A gardening gantry rolls along a 3,100 mm raised bed and trails a cable chain, 37 mm wide, outside one of its 39 mm timber walls. This part carries the chain's upper run from 1,385 mm to at least 2,780 mm from the bed's near end. Measured from the wall's top and outer face, the chain's middle lies 32.5 mm out, the gantry's chain bolts pass 10.5 mm below the top, and a clipped water hose underneath reaches up to 55 mm below the top; the chain weighs under 1 kg and slides at up to 80 mm/s, outdoors, and 1,000 parts are needed a year.

Between the passing bolts and the hose there are 44.5 mm of height. The wall's own 39 mm plank fits there, so I use the same pressure-treated pine. With its top 15 mm below the wall's, it leaves 4.5 mm under the bolts and 1 mm over the hose clips.

The chain's outer edge lies 32.5 + 18.5 = 51 mm from the wall, and a width of 64 mm leaves 13 mm beyond it. The length is 1,715 mm, from the 1,385 mm mark to the bed's end.

The plank is sawn and its long edges are rounded by 3 mm. Four 6 x 90 wood screws come through the wall from inside the bed, so nothing stands up in the chain's way. Each has 51 mm in the ledge, in a 4.2 mm pilot hole 53 mm deep. The outer screws stand 100 mm from the ends, and all are 505 mm apart.

CAD program (OpenSCAD, mm):

```openscad
// High ledge. x = 0 is the wall's outer face, y = 0 the ledge's near end, 1,385 from the bed's, and z = 0 the ledge's top, 15 below the wall's.

$fn = 96;

LUMBER = 39;
LEDGE_W = 64;
EASED = 3;
HIGH_LEDGE_L = 1715;
LEDGE_SCREWS = 4;  // driven from inside the bed
LEDGE_SCREW_END = 100;
WOOD_SCREW_L = 90;
WOOD_PILOT = 4.2;
eps = 0.01;

function row(middle, count, pitch) =
    [for (k = [0 : count - 1]) middle + (k - (count - 1) / 2) * pitch];

function ledge_screws(length) =
    row(length / 2, LEDGE_SCREWS, floor((length - 2 * LEDGE_SCREW_END) / (LEDGE_SCREWS - 1)));

// A rectangle between limits.
module panel(x0, x1, y0, y1, radius) {
    offset(r = radius) offset(delta = -radius)
        translate([x0, y0]) square([x1 - x0, y1 - y0]);
}

// A drilled hole with a pointed end, down from z = 0.
module pilot_hole(d, depth) {
    rotate_extrude()
        polygon([[0, eps], [0, -depth - 0.3 * d], [d / 2, -depth], [d / 2, eps]]);
}

module high_ledge() {
    pilot = WOOD_SCREW_L - LUMBER + 2;
    difference() {
        translate([0, HIGH_LEDGE_L, 0]) rotate([90, 0, 0])
            linear_extrude(height = HIGH_LEDGE_L)
                panel(0, LEDGE_W, -LUMBER, 0, EASED);
        for (y = ledge_screws(HIGH_LEDGE_L))
            translate([0, y, -LUMBER / 2]) rotate([0, -90, 0])
                pilot_hole(WOOD_PILOT, pilot);
    }
}

high_ledge();
```
